- Operators change dispensing needles by hand, many times a week. This part pulls the needle's plastic hub on to a tapered nozzle and holds it there.
- Datum: the nozzle's shoulder, along the needle's axis (mm).
- Nozzle: M9 x 0.75 male thread from 0 to 11, then a 6% Luer cone to 18.5.
- Needle hub: rim 7.8 across, its outer face at 14.5 when wedged. The barrel beyond it is up to 6.73 across.
- Glue pressure up to 6 bar; finger-tight pull about 100 N.
- The needle dips into housings, so it should be slim.
- Glue and solvent; gripped with gloves.
- 300 a year.

The collar is a cap nut with a hole in its end. The hole is 6.9 mm, so the largest barrel passes while the 7.8 mm rim is caught. The ring that bears is 10.4 mm², and 100 N presses the plastic with under 10 MPa. Glue at 6 bar adds only about 10 N.

Behind the 1.5 mm lip an 8.25 mm bore lets the rim through, and the M9 thread takes the first 10.5 mm. With the hub wedged, the collar's end stands 2 mm from the shoulder, so it always tightens on the hub and never on the nozzle. About 9 mm of thread is then engaged.

The outside is 11 mm, which leaves a 1 mm wall over the thread, and 14 mm long for two fingers. Turning, knurling and tapping are done from one bar of stainless 303, which solvent does not harm.

The model, in CadQuery:

```python
"""Knurled collar. Z = 0 is its open end, 2 mm from the nozzle's shoulder when the hub is wedged; +Z points to the needle's tip."""

import cadquery as cq

COLLAR_D = 11
COLLAR_H = 14
COLLAR_LIP = 1.5
COLLAR_EYE = 6.9
COLLAR_THREAD = 10.5


def make_knurled_collar():
    return (
        cq.Workplane("XY")
        .circle(COLLAR_D / 2)
        .extrude(COLLAR_H)
        .edges("%CIRCLE")
        .chamfer(0.3)
        .faces("<Z")
        .workplane()
        .hole(9, COLLAR_THREAD)
        .faces("<Z")
        .workplane()
        .hole(8.25, COLLAR_H - COLLAR_LIP)  # passes a Luer hub's 7.8 rim
        .faces("<Z")
        .workplane()
        .hole(COLLAR_EYE)  # passes its barrel, 6.73 at most
    )


result = make_knurled_collar()
```
